This conductor collects 361 A from the first turn of a foil coil and brings it to a connection in front. Taking the coil's axis and top as datum, the 380 mm wide foil ends 10 mm below the top, and a 5 mm gap lies inside its flat first turn, 81 to 86 mm in front of the axis; the way forward is a slot 28 to 33 mm above the top, where insulating blocks grip the conductor. The connecting bar meets a vertical face 265 mm in front, with an M12 bolt 111 mm above the top. Faults reach 9 kA, all under hot oil, and 900 are needed a year.

Current enters the foil evenly only if the conductor touches its whole width, so the lower leg runs from 10 to 390 mm below the coil's top and is welded to the foil's edge.

The 5 mm gap fixes the thickness. At 40 mm width the copper bar has 200 mm², or 1.8 A/mm² at full load and 45 A/mm² in a brief fault. It lies flat between tube and first turn, so the coil stays compact.

Two right-angle bends, with an inside radius of 5 mm, take it forward through the slot and then up to the connecting face. One piece avoids a second joint hidden inside the winding. The upper leg ends 131 mm above the coil, which leaves 20 mm beyond the centre of its 13.5 mm bolt hole. The bar stays bare under oil.

CAD program (CadQuery, mm):

```python
"""Phase lead."""

import cadquery as cq

CLEAR = {4: 4.5, 5: 5.5, 6: 6.6, 8: 9, 10: 11, 12: 13.5, 16: 18, 20: 21}
SKID_H = 100
FLOOR_T = 6
FLOOR_Z = SKID_H + FLOOR_T
CORE_Y = 350
WINDOW_H = 460
CORE_STEPS = [(160, 57), (145, 88), (125, 115), (100, 137), (70, 154)]  # strip width, stack
STRIP_W = CORE_STEPS[0][0]
FOOT_T = 20
PAD_T = 3
YOKE_SPAN = WINDOW_H + STRIP_W
YOKE_ZS = [FLOOR_Z + FOOT_T + PAD_T + STRIP_W / 2 + k * YOKE_SPAN for k in (0, 1)]
CORE_Z = sum(YOKE_ZS) / 2
CLAMP_H = 140
CLAMP_T = 5
CLAMP_TOP = YOKE_ZS[1] + STRIP_W / 2 + PAD_T
CLAMP_ZS = (FLOOR_Z + FOOT_T + CLAMP_H / 2, CLAMP_TOP - CLAMP_H / 2)
COIL_H = 400
COIL_Z0, COIL_Z1 = CORE_Z - COIL_H / 2, CORE_Z + COIL_H / 2
LV_FLATS = (86, 108)
LV_MARGIN = 10
LV_H = COIL_H - 2 * LV_MARGIN
RING_T = 10
BLOCK_H = COIL_Z0 - RING_T - CLAMP_ZS[0] - CLAMP_H / 2
BAR_W, BAR_T = 40, 5
START_BAR_R = LV_FLATS[0] - BAR_T / 2
LEAD_DEPTH = LV_MARGIN + LV_H
LINK_Y = 85
LINK_Z = 830
LEAD_BLOCK_T = 25
PHASE_RISE = RING_T + BLOCK_H + CLAMP_T - LEAD_BLOCK_T - BAR_T / 2


def coil_lead(r, rise, face_y, end_z):
    """Bar across the whole width of the foil, r in front of the coil's axis, then forward between the insulating blocks.

    The origin is on the coil's axis at its top, and the front is toward -y. The end leg's front lies on face_y and its tip on end_z;
    these two count from the transformer's zero, where the coil's axis is at CORE_Y and its top at COIL_Z1.
    """
    y = face_y + BAR_T / 2 - CORE_Y
    top = end_z - COIL_Z1
    h = BAR_T / 2
    lead = (
        cq.Workplane("YZ")
        .polyline([
            (-r - h, -LEAD_DEPTH),
            (-r - h, rise - h),
            (y - h, rise - h),
            (y - h, top),
            (y + h, top),
            (y + h, rise + h),
            (-r + h, rise + h),
            (-r + h, -LEAD_DEPTH),
        ])
        .close()
        .extrude(BAR_W / 2, both=True)
    )
    # inside and outside of each bend
    bends = [
        (-r - h, rise - h, BAR_T),
        (-r + h, rise + h, 2 * BAR_T),
        (y + h, rise + h, BAR_T),
        (y - h, rise - h, 2 * BAR_T),
    ]
    for bend_y, bend_z, radius in bends:
        lead = lead.edges(cq.selectors.NearestToPointSelector((0, bend_y, bend_z))).fillet(radius)
    return lead


lead = coil_lead(START_BAR_R, PHASE_RISE, LINK_Y - BAR_T, LINK_Z + BAR_W / 2)
hole = (
    cq.Workplane("XZ")
    .center(0, LINK_Z - COIL_Z1)
    .circle(CLEAR[12] / 2)
    .extrude(CORE_Y, both=True)
)

result = lead.cut(hole)
```
